- The front length of a lift arm on a small tracked carrier. It takes the lift rod's pull and carries the tool at its tip.
- Datum: the front face of the cross piece it is fixed to, which is 64 deep. The arm's pivot lies 200 behind that face.
- Lift rod: its pin turns in a boss of 38.1 diameter, 133 ahead of the datum.
- Tool: its hitch pin turns in a like boss, 305 ahead.
- Both bosses are as long as the jaws they fill, about 37.
- The tool's upright plate stands 54 ahead of the hitch pin, and the arm swings about 17 degrees against it.
- Worst load: the tool is stuck and the rod still lifts with 10.7 kN.
- Outdoors, in grit and salt. 80 a year.

With the tool stuck, the hitch holds back 10.7 kN × 333/505 = 7.1 kN. That bends the arm with 7.1 kN × 172 mm = 1.2 kN m at the lift rod's hole.

A deep flat bar suits a load in one plane. I take 19.05 mm S355, 64 deep to match the cross piece. The section left beside the hole is 10,200 mm³, so the stress is about 120 MPa, a third of yield, without counting the boss.

The piece is a laser-cut rectangle 337 long. Its two holes are 38.4, giving the bosses 0.3 of play for welding. The bosses supply the bearing length, so the bar need not fill the jaws.

The tip ends 32 past the hitch pin. Its corners, rounded to 3, sweep a radius of 44 and pass 10 clear of the tool's plate.

The model, in CadQuery:

```python
"""Lower arm. The front length: a deep flat bar whose square end lies in the tool's jaw."""

import cadquery as cq

T19 = 19.05
WELD_PLAY = 0.3  # a cut hole is so much wider than what is welded into it
ARM_R = 32
CRANK_S = 200
FOOT_S = 333
HITCH_S = 505
ARM_L = 537
HITCH_BOSS_D = 38.1

result = (
    cq.Workplane("XY")
    .box(ARM_L - CRANK_S, 2 * ARM_R, T19, centered=(False, True, False))
    .edges("|Z and >X")
    .fillet(3)
    .cut(
        cq.Workplane("XY")
        .pushPoints([(s - CRANK_S, 0) for s in (FOOT_S, HITCH_S)])
        .circle((HITCH_BOSS_D + WELD_PLAY) / 2)
        .extrude(T19)
    )
)
```
